- Body of a child's drawing board, 200,000 a year; everything mounts on it.
- Datum: on the board's middle line, 118.4 above its lowest edge, seen from behind; Z runs back from the front face.
- Panel 217×138×2, centre (0,3), back at Z6. Its outer 2 mm carries nothing; a hand leans with 20 N.
- Front cover, sunk to Z6: waist X±111.2 (R260, Y19.5), chin Y−109.2 (R340), handle leaving upward, X±91 at Y73, flaring 34°. Screws 2.6 from behind at (±89,82.5), (±14.5,−69), (0,−96); hooks 10 wide at ±20.2° on the chin, barbs at Z11.5.
- Eraser, sliding 191 sideways, 60 N at each stop: arm Y−59.5 to 65.5, back Z9.9; foot on Y−80, cross-bar 25.2 wide, back Z13; between arm and foot a tab 15 wide, Y−73 to −61.5, Z13 to 14.5. The screw of its knob, head 4.2, is driven from behind at (−95.5,−80), with the eraser at that stop.
- Stored, pulled out by hand: pen, grip 11, shank 8.5, axis X−130.5, Z10, Y−48 (nib) to 61.5, on a 1.8 cord; 28.4 disc at (129.6,−6); 30×31.4 triangle from (129.3,22.3) upward; soles Z15.4 to 18.6.
- Tools open straight, without side cores.

One ABS injection moulding carries everything, with 1.8 mm walls and 1 degree of draft. All levels are sunk from the front, so the mould opens straight.

The panel's cells must bear the hand. They lie on a ledge at Z6, lapping it by 2.8 mm at the sides and 2.6 mm at the bottom, and on a rail under their top edge. The bottom ledge is a bar, behind which the eraser passes. Five runners, 4.1 mm behind the panel, guide the eraser's arm and catch a panel that is leant on. The ends of the track stop the cross-bar.

Pen and stamps sit behind lips that hold them by 0.4 and 0.5 mm. A window behind each lip lets the core form it without a side core, and frees the wall there as a spring tongue. The backs of the stamps' lips lie 25 degrees from the pull, so a child gets them out. Ribs 4 mm high stiffen the tray's back. C-shaped guards shield the cover's hooks.

CAD program (FreeCAD, mm):

```python
"""Frame."""

import FreeCAD as App
import Part
from FreeCAD import Vector
import math

wall, rib, thin, play = 1.8, 1.5, 1.2, 0.3
slope, rib_slope, skirt_slope = 1, 0.6, 1                    # draft angles
depth = 22                                                   # rim of the skirt and of the handle
ledge = 6                                                    # floor of the bezel's recess, on which the screen lies
tray_back, rib_top = 15, 19
plateau, tray_floor = ledge + wall, tray_back - wall
crown_y, crown_r = 107.5, 350
flank_x, flank_y, flank_r = 150, 15, 385
instep_y, instep_r = -109, 620
shoulder_r, heel_r = 21, 23
edge_r, soft_r = 2.4, 0.8                                    # rounds on the front edges
waist_x, waist_y, waist_r = 111.5, 19.5, 260
chin_y, chin_r, mouth_w, mouth_r, tip_r = -109.5, 340, 112, 3, 5
notch_x, notch_angle, lug_x, lug_top = 91.5, 34, 84, 87      # opening for the handle, and the lugs in it
tray_w, tray_top, tray_bottom = 211, 72.5, -61
border_w, border_h, ring_d, ray_y, rail_w, rail_ramp = 180, 118, 28.5, 53, 205, 11
bar_y, bar_top, bar_bottom, bar_rib_h = -69, -61.4, -73, 0.8
bar_pads, bar_pad_d, bar_centre_d = (-79, -25, 25, 79), 4, 6.5
track_w, track_top, track_step, track_low_w, track_bottom = 220, -73.5, -79.5, 209, -86
stroke = 191
knob_y = -80
access_d = 5.5
ejector_d, ejector_sunk = 5.5, 0.1
ejectors = {plateau: [(110, 31), (110.5, -21), (127.5, -77), (51, -103), (10, -99)],
            tray_back: [(96, 53), (97, 5), (95, -53), (87, -80), (34, -80), (8.5, 65), (60, 65), (84.5, 41), (84.5, -8), (71, -54.5), (10, -54.5),
                        (10, 17), (24, 5), (24, -8), (10, -19)]}
lone_ejectors, trough_pads = [(0, 0, tray_back), (0, knob_y, tray_back), (140.5, 52, wall), (138.5, -36, wall)], (47, 0.5, -16.5, -43)
head_h = 2.2
clear_d = 2.9
collar_d = 7.6
collar_bore = 5.4
lug_screws = [(-89, 82.5), (89, 82.5)]
ledge_screws = [(-14.5, bar_y), (14.5, bar_y), (0, -96)]
hook_angle = 20.2
guard_w = 18.5
guard_l = 9.7
guard_gap = 12.5
guard_top = 14.5
barb_z = 11.5
sill_in = 0.2
sill_out = -1.4
trough_x, trough_w, trough_end, trough_floor = -130.5, 14, -50, 15.5
head_y, head_r, head_floor = 62, 9, 17
bowl_y, bowl_r, bowl_floor = 16.5, 13.4, 18.5
pen_lips = (54.5, -7)
pen_window = (4.5, 1.2, 4.5)                                 # inward, outward, width
pocket_floor, pocket_edge_r = 18.7, 0.4
round_at, round_r, round_catches = (129.6, -6), 14.7, (132, -48)
triangle_at, triangle_rise, triangle_r, triangle_catch = (129.3, 27), 22, 5.2, 7.5
triangle_base = 20.6
stamp_window, slit = (2.5, 2.8, 5.8), 1.4
stamp_root, stamp_hold, pen_hold = 3.5, 0.5, 0.4             # root of the stamps' spring tongues, and each lip's hold
release_angle = 25                                           # the back of each stamp's lip, from the way of the pull
tongue_root, tongue_t, tongue_tip_t, trough_wall_end = 1.4, 1.5, 0.95, 12.4   # the pen's tapered tongues, and the wall's end behind them
saddles, saddle_play = (50, -2.5), 0.1                       # they carry the pen and keep it from overbending a tongue
screen_w = 217
screen_h = 138
screen_y = 3
fence_l = 9
fence_h = 1.5
seat_y, runners, runner_top = 67.3, range(-35, 62, 24), 10.1
pen_d = 11
shank_d = 8.5
stamp_play = 0.5
sheet_t = 1.5
cord_hole = 2.2
pen_z = trough_floor - pen_d / 2
stamp_top = pocket_floor - sheet_t - wall


def lean(height, angle=slope):
    return height * math.tan(math.radians(angle))


def place(x, y, z=0, angle=0):
    return App.Placement(Vector(x, y, z), App.Rotation(Vector(0, 0, 1), angle))


def at(places, part):
    """Copies of a part, one at each place."""
    copies = []
    for p in places:
        copy = part.copy()
        copy.Placement = p * part.Placement
        copies.append(copy)
    return copies


def toward(a, b, distance):
    """The point at this distance from a, on the line from a through b."""
    length = math.hypot(b[0] - a[0], b[1] - a[1])
    return (a[0] + (b[0] - a[0]) * distance / length, a[1] + (b[1] - a[1]) * distance / length)


def meet(a, ra, b, rb):
    """The point at ra from a and at rb from b, to the right of the way from a to b."""
    dx, dy = b[0] - a[0], b[1] - a[1]
    length = math.hypot(dx, dy)
    along = (length ** 2 + ra ** 2 - rb ** 2) / (2 * length)
    off = math.sqrt(ra ** 2 - along ** 2)
    return (a[0] + (along * dx + off * dy) / length, a[1] + (along * dy - off * dx) / length)


def flip(point):
    return (-point[0], point[1])


def line(a, b):
    return Part.makeLine(Vector(*a), Vector(*b))


def arc(centre, a, b):
    """The short arc around a centre from a to b."""
    middle = toward(centre, ((a[0] + b[0]) / 2, (a[1] + b[1]) / 2), math.hypot(a[0] - centre[0], a[1] - centre[1]))
    return Part.Arc(Vector(*a), Vector(*middle), Vector(*b)).toShape()


def sides(corners):
    """The sides of the polygon with these corners."""
    return [line(a, b) for a, b in zip(corners, corners[1:] + corners[:1])]


def end_face(part, z):
    """The flat face of a part at this height."""
    return min(part.Faces, key=lambda face: abs(face.CenterOfMass.z - z))


def disc(x, y, r, z0, z1, angle=slope, end_r=0):
    """A drafted disc: it has the radius r at z0, and narrows toward z1, where end_r rounds its edge."""
    height = abs(z1 - z0)
    part = Part.makeCone(r, r - lean(height, angle), height, Vector(x, y, z0), Vector(0, 0, math.copysign(1, z1 - z0)))
    part = part.rotated(Vector(x, y, z0), Vector(0, 0, 1), -90)  # the seam lies along the trough
    if end_r:
        part = part.makeFillet(end_r, end_face(part, z1).Edges)
    return part


def prism(outline, grow, z0, z1, angle=slope, end_r=0):
    """A drafted prism: it has the grown outline at z0, and narrows toward z1, where end_r rounds its edge."""
    start = outline(grow).translated(Vector(0, 0, z0))
    end = outline(grow - lean(abs(z1 - z0), angle)).translated(Vector(0, 0, z1))
    part = Part.makeLoft([start, end], True, True)
    if end_r:
        part = part.makeFillet(end_r, end_face(part, z1).Edges)
    return part


def block(width, length, z0, z1, angle=slope):
    """A drafted block around the z axis; it narrows from z0 toward z1."""
    def outline(grow):
        x, y = width / 2 + grow, length / 2 + grow
        return Part.Wire(sides([(-x, -y), (x, -y), (x, y), (-x, y)]))

    return prism(outline, 0, z0, z1, angle)


def band(width, y0, y1, z0, z1, angle=slope):
    """A drafted block across the middle line; it narrows from z0 toward z1."""
    return block(width, y1 - y0, z0, z1, angle).translated(Vector(0, (y0 + y1) / 2, 0))


def web(a, b, z0, z1, thick=rib):
    """A drafted rib from point a to point b."""
    dx, dy = b[0] - a[0], b[1] - a[1]
    part = block(math.hypot(dx, dy), thick, z0, z1, rib_slope)
    part = part.rotated(Vector(0, 0, 0), Vector(0, 0, 1), math.degrees(math.atan2(dy, dx)))
    return part.translated(Vector((a[0] + b[0]) / 2, (a[1] + b[1]) / 2, 0))


def slab(points, reach, via=None):
    """A profile in x and z, extruded by reach to both sides; its first side may be an arc via a point."""
    corners = [(x, -reach, z) for x, z in points]
    edges = sides(corners)
    if via:
        edges[0] = Part.Arc(Vector(*corners[0]), Vector(via[0], -reach, via[1]), Vector(*corners[1])).toShape()
    return Part.Face(Part.Wire(edges)).extrude(Vector(0, 2 * reach, 0))


def drill(d, length):
    return Part.makeCylinder(d / 2, length, Vector(0, 0, -length))


def rim_outline(grow=0):
    crown, flank, instep = (0, crown_y - crown_r), (flank_x - flank_r, flank_y), (0, instep_y - instep_r)
    shoulder = meet(crown, crown_r - shoulder_r, flank, flank_r - shoulder_r)
    heel = meet(instep, instep_r + heel_r, flank, flank_r - heel_r)
    a, b = toward(crown, shoulder, crown_r + grow), toward(flank, shoulder, flank_r + grow)
    c, d = toward(flank, heel, flank_r + grow), toward(instep, heel, instep_r - grow)
    return Part.Wire([
        arc(crown, flip(a), a),
        arc(shoulder, a, b),
        arc(flank, b, c),
        arc(heel, c, d),
        arc(instep, d, flip(d)),
        arc(flip(heel), flip(d), flip(c)),
        arc(flip(flank), flip(c), flip(b)),
        arc(flip(shoulder), flip(b), flip(a)),
    ])


def recess_outline(grow=0):
    """The bezel's seat; it runs out through the skirt at the top and between the lobes."""
    chin, waist = (0, chin_y + chin_r), (waist_x + waist_r, waist_y)
    x, corner_x = mouth_w / 2 + grow, mouth_w / 2 + mouth_r
    corner = (corner_x, chin[1] - math.sqrt((chin_r + mouth_r) ** 2 - corner_x ** 2))
    tip = meet(chin, chin_r - tip_r, waist, waist_r + tip_r)
    a, b = toward(chin, corner, chin_r + grow), toward(chin, tip, chin_r + grow)
    c, d = toward(waist, tip, waist_r - grow), toward(waist, (132, 120), waist_r - grow)
    return Part.Wire([
        line((-x, -120), (x, -120)),
        line((x, -120), (x, corner[1])),
        arc(corner, (x, corner[1]), a),
        arc(chin, a, b),
        arc(tip, b, c),
        arc(waist, c, d),
        line(d, flip(d)),
        arc(flip(waist), flip(d), flip(c)),
        arc(flip(tip), flip(c), flip(b)),
        arc(chin, flip(b), flip(a)),
        arc(flip(corner), flip(a), (-x, corner[1])),
        line((-x, corner[1]), (-x, -120)),
    ])


def notch_side(y, grow=0):
    return notch_x + lean(y - tray_top, notch_angle) + grow / math.cos(math.radians(notch_angle))


def notch(grow, y0, z0, z1):
    """The handle's opening from y0 upward."""
    y1 = tray_top + 50

    def outline(more):
        near, far = notch_side(y0 - more, grow + more), notch_side(y1 + more, grow + more)
        return Part.Wire(sides([(-near, y0 - more), (near, y0 - more), (far, y1 + more), (-far, y1 + more)]))

    return prism(outline, 0, z0, z1)


def track(grow, top, z0, z1):
    return band(track_w + 2 * grow, track_step - grow, top, z0, z1).fuse(band(track_low_w + 2 * grow, track_bottom - grow, top, z0, z1))


def trough_outline(grow=0):
    r, top, bottom = trough_w / 2 + grow, head_y - trough_w / 2, trough_end + trough_w / 2
    left, right = trough_x - r, trough_x + r
    return Part.Wire([
        line((right, bottom), (right, top)),
        Part.Arc(Vector(right, top), Vector(trough_x, top + r), Vector(left, top)).toShape(),
        line((left, top), (left, bottom)),
        Part.Arc(Vector(left, bottom), Vector(trough_x, bottom - r), Vector(right, bottom)).toShape(),
    ])


def triangle_outline(grow=0):
    x, y = triangle_at
    triangle = Part.Wire(sides([(x - triangle_base / 2, y), (x + triangle_base / 2, y), (x, y + triangle_rise)]))
    return triangle.makeOffset2D(triangle_r + grow).Wires[0]


stamp_catches = [*(place(*round_at, angle=a) * place(round_r, 0) for a in round_catches),
                 place(triangle_at[0], triangle_at[1] + triangle_rise + triangle_r, angle=90),
                 *(place(triangle_at[0] + x, triangle_at[1] - triangle_r, angle=-90) for x in (-triangle_catch, triangle_catch))]
pen_catches = [place(trough_x, y, angle=a) * place(trough_w / 2, 0) for y in pen_lips for a in (0, 180)]
stamp_lip_z, pen_lip_z = stamp_top - lean(stamp_hold, 90 - release_angle) - 0.1, pen_z - math.sqrt(pen_hold * (shank_d - pen_hold))
shank_x = (shank_d - trough_w) / 2                           # the pen's side, from its catch
hooks = [place(0, chin_y + chin_r, angle=side * hook_angle) * place(0, -chin_r) for side in (-1, 1)]


def pockets(grow):
    """Pen trough with head and finger bowl, and the stamp pockets: their inside, or with grow their outside."""
    part = prism(trough_outline, grow, 0, trough_floor + grow, end_r=trough_w / 2 - 0.6 + grow)
    for y, r, floor in ((head_y, head_r, head_floor), (bowl_y, bowl_r, bowl_floor)):
        part = part.fuse(disc(trough_x, y, r + grow, 0, floor + grow, end_r=r - 1.5 + grow))
    part = part.fuse(disc(*round_at, round_r + grow, 0, pocket_floor + grow, end_r=pocket_edge_r + grow / 2))
    return part.fuse(prism(triangle_outline, grow, 0, pocket_floor + grow, end_r=pocket_edge_r + grow / 2))


def frame_blank():
    """The frame's outer body, with all that is sunk into it from the front."""
    part = prism(rim_outline, 0, depth, 0, skirt_slope, edge_r).cut(pockets(0))
    front = end_face(part, 0)
    outer = front.OuterWire
    part = part.makeFillet(soft_r, [edge for wire in front.Wires if not wire.isSame(outer) for edge in wire.Edges])
    return (
        part.cut(prism(recess_outline, 0, 0, ledge))
        .cut(notch(0, tray_top, 0, depth))
        .cut(band(tray_w - 2 * wall, bar_top, tray_top - wall, ledge, tray_floor))
        .cut(track(-wall, bar_bottom, ledge, tray_floor))
    )


def window(sizes, z):
    """The way of the core from the back to a lip."""
    inward, outward, width = sizes
    return block(outward + inward, width, depth, z, rib_slope).translated(Vector((outward - inward) / 2, 0, 0))


def stamp_opening():
    """The window behind a lip, and the slits that free the wall under it as a spring tongue."""
    part = window(stamp_window, stamp_lip_z)
    for side in (-1, 1):
        y = side * (stamp_window[2] - slit) / 2
        part = part.fuse(block(wall + 2 * slit, slit, depth, stamp_root, rib_slope).translated(Vector(wall / 2, y, 0)))
    return part


def pen_opening():
    """The window behind a lip, and the gap into which its tongue springs."""
    gap = slab([(-trough_w, depth), (-trough_w, pen_lip_z), (shank_x + 0.5, pen_lip_z), (shank_x + 1, tongue_root), (0, tongue_root),
                (lean(trough_wall_end), trough_wall_end), (wall, trough_wall_end), (wall, depth)], trough_w)
    return gap.common(window(pen_window, 0))


def stamp_lip():
    """A barb with a long lead-in and a shallow back, so that a child pulls the stamp out again"""
    reach, z = stamp_play + stamp_hold, stamp_lip_z
    top = z + lean(reach, 90 - release_angle)
    return slab([(0.6, z - 4), (thin, z), (thin, top), (0, top), (-reach, z)], stamp_window[2] / 2 - slit)


def pen_tongue():
    """A tapered spring tongue that hangs from the deck into the trough and ends in a lip"""
    lip, knee, root, z = shank_x - pen_hold, shank_x + 0.2, shank_x + 0.35, pen_lip_z
    part = slab([(wall, 0), (wall, tongue_root), (root + tongue_t, tongue_root), (knee + tongue_tip_t, z + 0.6), (knee, z + 0.6), (lip, z),
                 (knee, z - 2), (root, 0)], trough_w)
    for point, r in ((Vector(root + tongue_t, 0, tongue_root), 0.4), (Vector(root, 0, 0), soft_r)):
        edge = min(part.Edges, key=lambda e: (e.CenterOfMass - point).Length)
        part = part.makeFillet(r, [edge])
    return part.common(window(pen_window, 0))


def pen_saddles():
    """A rib across the trough beside each pair of tongues, with a flared notch for the pen's shank"""
    r, z = shank_d / 2 + saddle_play, pen_z - saddle_play
    flare = r + lean(z - 3)
    shank = slab([(-r, z), (r, z), (flare, 3), (trough_w / 2, 0), (-trough_w / 2, 0), (-flare, 3)], crown_y, (0, z + r))
    first, second = (web((trough_x - trough_w, y), (trough_x + trough_w, y), trough_floor + wall, soft_r, rib) for y in saddles)
    return first.fuse(second).common(pockets(wall / 2)).cut(shank.translated(Vector(trough_x, 0, 0)))


def tray_ribs():
    x, y, top = border_w / 2, border_h / 2, tray_top - wall / 2
    lines = [*(((u, -y), (u, top)) for u in (-x, 0, x)), *(((-x, v), (x, -v)) for v in (-ray_y, 0, ray_y)),
             *(((-tray_w / 2, v), (tray_w / 2, v)) for v in (-y, y))]
    part = disc(0, 0, ring_d / 2, tray_back, rib_top, rib_slope)
    part = part.fuse([web(a, b, tray_back, rib_top) for a, b in lines])
    part = part.cut(disc(0, 0, ring_d / 2 - rib, rib_top, tray_back, rib_slope))

    # the two long ribs run out in curves
    start, drop = rail_w / 2 - rail_ramp, rib_top - tray_back
    ramp_r = (rail_ramp ** 2 + drop ** 2) / (2 * drop)
    half = math.asin(rail_ramp / ramp_r) / 2
    ramp = slab([(start, rib_top), (rail_w / 2, tray_back), (rail_w, tray_back), (rail_w, rib_top)], border_h,
                (start + ramp_r * math.sin(half), rib_top - ramp_r * (1 - math.cos(half))))
    return part.cut(ramp).cut(ramp.mirror(Vector(0, 0, 0), Vector(1, 0, 0)))


def hook_guard():
    """A C-shaped wall that shields a hook; across its opening lies the sill on which the barb catches."""
    grow = lean(guard_top - plateau, rib_slope)
    return (
        band(guard_w, sill_out, sill_out + guard_l, plateau, guard_top, rib_slope)
        .cut(band(guard_w - 2 * rib + 2 * grow, sill_in - grow, sill_out + guard_l - rib + grow, guard_top, plateau, rib_slope))
        .cut(band(guard_gap, -guard_l, rib, guard_top, barb_z - 0.2))
    )


def screen_block(width, height):
    """A block around the screen's middle, as high as the fence."""
    return Part.makeBox(width, height, fence_h, Vector(-width / 2, screen_y - height / 2, ledge - fence_h))


# inside the skirt, less the backs of all that is sunk in
room = (
    prism(rim_outline, -wall, depth, wall, skirt_slope, edge_r - wall)
    .cut(prism(recess_outline, wall, 0, plateau))
    .cut(notch(wall, tray_top - wall, 0, rib_top))
    .cut(notch(wall, lug_top + 1, rib_top, depth))
    .cut(band(tray_w, tray_bottom, tray_top, plateau, tray_back))
    .cut(track(0, track_top, plateau, tray_back))
    .cut(pockets(wall))
)

frame = frame_blank().cut(room).fuse(tray_ribs())
x = (tray_w - wall) / 2
frame = frame.fuse(at([place(0, y) for y in runners], web((-x, 0), (x, 0), tray_floor, runner_top, thin)))
frame = frame.fuse(web((-x, seat_y), (x, seat_y), tray_floor, ledge))

# lugs for the handle's screws
lug = Part.Face(Part.Wire(sides([
    (lug_x, tray_top, rib_top),
    (notch_side(tray_top), tray_top, rib_top),
    (notch_side(lug_top), lug_top, rib_top),
    (lug_x, lug_top, rib_top),
]))).extrude(Vector(0, 0, -wall))
frame = frame.fuse(lug).fuse(lug.mirror(Vector(0, 0, 0), Vector(1, 0, 0)))

# rib and pads on the bar
bar = Part.makeBox(track_w, thin, bar_rib_h, Vector(-track_w / 2, bar_y - thin / 2, plateau))
bar = bar.fuse([
    Part.makeCylinder(bar_centre_d / 2, bar_rib_h, Vector(0, bar_y, plateau)),
    *(Part.makeCylinder(bar_pad_d / 2, bar_rib_h, Vector(pad_x, bar_y, plateau)) for pad_x in bar_pads),
])
frame = frame.fuse(bar)

screws = [place(*xy, plateau) for xy in ledge_screws] + [place(*xy, rib_top) for xy in lug_screws]
collar = Part.makeCone(collar_d / 2, collar_d / 2 - 0.1, head_h)
bore = Part.makeCone(collar_bore / 2, collar_bore / 2 + 0.1, head_h)
frame = frame.fuse(at(screws, collar)).cut(at(screws, bore)).cut(at(screws, drill(clear_d, wall)))

frame = frame.fuse(at(hooks, hook_guard())).cut(at(hooks, band(guard_gap, sill_in, guard_l / 2, plateau, ledge)))

# corners that locate the screen
fence = (
    screen_block(screen_w + 2 * (play + thin), screen_h + 2 * (play + thin))
    .cut(screen_block(screen_w + 2 * play, screen_h + 2 * play))
    .cut(screen_block(screen_w - 2 * fence_l, 2 * screen_h))
    .cut(screen_block(2 * screen_w, screen_h - 2 * fence_l))
)
frame = frame.fuse(fence)

frame = frame.cut(at(stamp_catches, stamp_opening())).cut(at(pen_catches, pen_opening()))
frame = frame.fuse(at(stamp_catches, stamp_lip())).fuse(at(pen_catches, pen_tongue())).fuse(pen_saddles())

# the screwdriver's way to the knob's screw
frame = frame.cut(at([place(-stroke / 2, knob_y, tray_back)], drill(access_d, wall)))
frame = frame.cut(at([place(trough_x, head_y, head_floor + wall)], drill(cord_hole, 2 * wall)))

marks = ([(side * x, y, z) for z, places in ejectors.items() for x, y in places for side in (-1, 1)] + lone_ejectors
         + [(*xy, pocket_floor + wall) for xy in (round_at, (triangle_at[0], triangle_at[1] + triangle_rise / 3))])
frame = frame.cut(at([place(*mark) for mark in marks], drill(ejector_d, ejector_sunk)))

pads = [(trough_x, y, trough_floor + wall / 2) for y in trough_pads] + [(trough_x, bowl_y, bowl_floor + wall / 2)]
frame = frame.fuse(at([place(*pad) for pad in pads], Part.makeCylinder(ejector_d / 2, wall / 2 + ejector_sunk)))

result = frame.removeSplitter()
Part.show(result)
```
